Two 6308 ball bearings, 40 × 90 × 23 mm, carry a gear shaft in a robot's wrist. Both outer rings slide in one 90 H7 bore, with 99.5 mm between their facing sides. The outer rings must be kept that far apart.

A separate tube does the same between the inner rings and turns with the shaft; the two lengths must agree, or the bearings are loaded sideways. The mitre gear on the shaft pushes along it with about 660 N at peak. The bearings are sealed, and only the outer 8 mm of each side face belongs to the outer ring. The wrist is made 3,000 times a year.

A plain tube is enough, and standard 3 inch pipe happens to fit: 88.9 mm outside and 79.9 mm inside. It drops into the 90 mm bore with 1.1 mm to spare and needs no turning on the outside.

Its 4.5 mm wall bears on the outer ring only, and stays about 3 mm clear of the seal. The section is 1,190 mm², so 660 N gives 0.6 MPa.

The one dimension that counts is the length. Both ends are faced square to 99.5 mm, and the inner tube is faced to match. The edges have 0.6 mm chamfers, which leave 3.3 mm of flat face to bear on the rings. The steel is C45, left bare inside the closed wrist.

The part in CadQuery (millimetres):

```python
"""Bearing spacer. z runs along the shaft from the wrist's centre, so the tube lies from -195 to -95.5."""

import cadquery as cq

SHIM = 0.5          # between the mitre gear and the front bearing, as drawn; the shim fitted there may differ, and the spacer stays as it is
LEAD = 0.6          # lead-in chamfer

BEARINGS = {"6308": (40, 90, 23)}
J5_MITRE_BACK = 72

J5_BEARING_X = (-218, -J5_MITRE_BACK - SHIM - BEARINGS["6308"][2])
SPACER_X = (J5_BEARING_X[0] + BEARINGS["6308"][2], J5_BEARING_X[1])

result = (
    cq.Workplane("XY")
    .workplane(offset=SPACER_X[0])
    .circle(88.9 / 2)
    .circle(79.9 / 2)
    .extrude(SPACER_X[1] - SPACER_X[0])
    .edges("%CIRCLE")
    .chamfer(LEAD)
)
```
